Nine coils of 210 turns, at up to 325 V and an estimated 130 °C, must be insulated from the rear half and rear end of a stator's steel stack by this piece, which also holds the pins for their wire ends. The stack is 36 mm long, with 3 mm teeth every 40° from 0° and slots that run from flats 13 mm off the axis to 26 mm; round 1.2 mm pins stand 26.5 mm off the axis at 40, 80, 120 and 160°, with their feet 21.4 mm behind the stack's middle, and must stay firm while wire is wrapped round them and soldered. Thermoset is then pressed round it all, out to a radius of 28.5 mm at the stack's rear end, wider behind it, and back to 28 mm behind the stack's middle, in 50,000 motors a year.

Wire wound straight onto the stack would rub through its enamel on the steel edges. This piece slides in from the rear and lines each slot for 18 mm. The lining thins from 1.2 to 0.8 mm at its tip, because both faces are drafted. A 1.2 mm cover lies over the teeth's ends.

Guards 3 mm high stand inside and outside each coil's head and keep the turns from sliding off the tooth.

Four sockets, 3.4 mm square, stand over the stack's outer ring, clear of the coils. Their holes are 1.17 mm square and 3.8 mm deep. Four flats grip the round pin by 0.03 mm, and displaced plastic fills the corners. The sockets end 25.2 mm from the stack's middle, which leaves 2.8 mm for the wrapped wire and the thermoset over it.

It is injection moulded in PBT-GF30, which melts near 225 °C; the V0 grade puts itself out if a coil burns. Enamelled wire is soldered near 400 °C, which softens the plastic round the pins, so the sockets alone don't keep them firm. A jig therefore grips all four pins beyond their wire and holds them in place until the plastic has set again. The star point's pin, at 160°, needs only 5.2 mm, with 3.8 mm in its socket and wire over the other 1.4 mm, but at that length the jig would have nothing to grip. Its designer is asked to supply it 10.2 mm long. Left whole, it would stand 3.6 mm out of the thermoset, so it is cut back to 5.2 mm once the plastic has set and before the thermoset is pressed on.

The model, in build123d:

```python
"""Terminal insulator. The rear insulator, with sockets outside the coils for the phase pins and the star point."""

from functools import cache
from math import cos, radians, sin, tan
from build123d import *

DRAFT = 0.6
LEAN = tan(radians(DRAFT))
TEETH = 9
STACK_L = 36
YOKE = 13
SHOE = 26
TOOTH = 3
LINER = 1.2
GUARD_H = 3
PIN_AT = 26.5
PIN_ANGLES = (40, 80, 120)
SOCKET_W = 3.4
SOCKET_H = 6
SOCKET_DEPTH = 3.8  # soldering softens the sockets, so a jig holds the pins until they have set
SOCKET_HOLE = 1.17
STAR_ANGLE = 160
SOCKET_TOP = STACK_L / 2 + LINER + SOCKET_H
UP = (Align.CENTER, Align.CENTER, Align.MIN)


def polar(r, angle):
    return r * cos(radians(angle)), r * sin(radians(angle))


def ring_of(r, angles, z=0):
    return [(*polar(r, a), z) for a in angles]


def star(grow, shoes=False):
    """Yoke and teeth, grown by the thickness of their insulation."""
    with BuildSketch() as outline:
        RegularPolygon(YOKE + grow, TEETH, major_radius=False, rotation=180 / TEETH)
        with PolarLocations(SHOE, TEETH):
            Rectangle(SHOE - YOKE + 1, TOOTH + 2 * grow, align=(Align.MAX, Align.CENTER))
            if shoes:
                Rectangle(grow, 13 + 2 * grow, align=(Align.MAX, Align.CENTER))
    return outline.sketch


def coil_guards(burr=0):
    """Flanges inside and outside each coil's head."""
    with BuildPart() as guards:
        for inner, width in ((YOKE, 8), (SHOE - LINER, 14)):
            with Locations((0, 0, STACK_L / 2 + LINER)), PolarLocations(inner, TEETH):
                Box(LINER + burr, width, GUARD_H, align=(Align.MIN, Align.CENTER, Align.MIN))
    return guards.part


def pin_sockets():
    with BuildPart() as sockets:
        with BuildSketch(Plane.XY.offset(SOCKET_H - SOCKET_TOP)) as feet, Locations(*[Rot(0, 0, a) * Pos(PIN_AT, 0) for a in (*PIN_ANGLES, STAR_ANGLE)]):
            Rectangle(SOCKET_W, SOCKET_W)
        extrude(amount=LINER)
        extrude(feet.sketch, SOCKET_H, dir=(0, 0, -1), taper=DRAFT)
    return sockets.part


@cache
def make_slot_insulator():
    """Lines half the length of the slots and covers one end of the stack."""
    end, slim = STACK_L / 2, STACK_L / 2 * LEAN
    with BuildPart() as insulator:
        for z, thick in ((0, LINER - slim), (end + LINER, LINER)):
            with BuildSketch(Plane.XY.offset(z)):
                add(star(thick, shoes=True))
                RegularPolygon(SHOE - LINER + thick, TEETH, major_radius=False, rotation=180 / TEETH, mode=Mode.INTERSECT)
        loft(ruled=True)
        for z, play in ((0, slim), (end, 0)):
            with BuildSketch(Plane.XY.offset(z)):
                add(star(play))
        loft(ruled=True, mode=Mode.SUBTRACT)
        Hole(YOKE - 0.5)
        add(coil_guards())
    return insulator.part


with BuildPart() as insulator:
    add([Rot(180, 0, 0) * make_slot_insulator(), pin_sockets()])
    with Locations(*ring_of(PIN_AT, (*PIN_ANGLES, STAR_ANGLE), -SOCKET_TOP)):
        Box(SOCKET_HOLE, SOCKET_HOLE, SOCKET_DEPTH, align=UP, mode=Mode.SUBTRACT)

result = insulator.part
```
